Between a circuit board and a ferrite pot core, a base must insulate, centre the core and hold six solder pins. The core is 42.4 mm across with a 5.5 mm centre hole. Heights count from the board. A metal can of 44.0 mm bore surrounds the base; its roof is at 35.6 mm, and below that come a 2.0 mm spring washer and 29.4 mm of core. Four can tabs, 4.4 mm wide and 0.5 mm thick, fold under the base with their upper faces at 2.2 mm, at about ±28° and ±118°, reaching in to radius 20.5 mm. They hold the spring's 75 N. The 1.2 mm pins, with a 1.4 mm knurl, stand every 60° from 90° on radius 18.5 mm and are soldered, some with leads attached. At two bases per card, 800 are needed a year.

Soldering heat reaches the plastic through the pins, so the base is moulded in glass-filled, flame-retardant PBT, which keeps its shape better than an unfilled plastic.

The heights leave a plate from 2.2 to 4.2 mm. It is 43.8 mm across, 0.1 mm clear of the can all round. The core's rim sits almost directly above the folded tabs, so the 75 N squeezes the plate rather than bending it. A 5.2 mm spigot centres the core.

Three curved feet, 1.4 mm thick, carry the plate on the board and leave gaps where the tabs fold. Each pin has a 3.2 mm boss down to the board, which makes its hole 4.2 mm deep instead of 2. The bosses end at radius 20.1 mm, 0.4 mm short of the tabs. Pin holes are 1.19 mm, so the knurl bites when pressed in. Feet, bosses and spigot all point along one axis, so a two-part mould is enough.

CAD program (CadQuery, mm):

```python
"""Choke base."""

import math

import cadquery as cq

CORE_HOLE = 5.5
BASE_D, BASE_H, BASE_T, FOOT_T = 43.8, 4.2, 2, 1.4
FEET = [(-82, 42), (40, 42), (160, 40)]  # start angle, sweep
PIN_R = 18.5
PINS = 6
PIN_HOLE = 1.19


def polar(radius, angle):
    a = math.radians(angle)
    return (radius * math.cos(a), radius * math.sin(a))


base = (
    cq.Workplane("XY", origin=(0, 0, BASE_H - BASE_T))
    .circle(BASE_D / 2)
    .extrude(BASE_T)
    .faces(">Z")
    .workplane()
    .circle(CORE_HOLE / 2 - 0.15)  # centres the core
    .extrude(2.5)
    .faces(">Z")
    .workplane()
    .hole(2 * 1.3)
)

outer, inner = BASE_D / 2, BASE_D / 2 - FOOT_T
for start, sweep_angle in FEET:
    middle, end = start + sweep_angle / 2, start + sweep_angle
    foot = (
        cq.Workplane("XY")
        .moveTo(*polar(inner, start))
        .lineTo(*polar(outer, start))
        .threePointArc(polar(outer, middle), polar(outer, end))
        .lineTo(*polar(inner, end))
        .threePointArc(polar(inner, middle), polar(inner, start))
        .close()
        .extrude(BASE_H - BASE_T)
    )
    base = base.union(foot)

pins = cq.Workplane("XY").polarArray(PIN_R, 90, 360, PINS).circle(1.6).extrude(BASE_H)

result = (
    base.union(pins)
    .copyWorkplane(cq.Workplane("XY", origin=(0, 0, BASE_H)))
    .polarArray(PIN_R, 90, 360, PINS)
    .hole(PIN_HOLE)
)
```
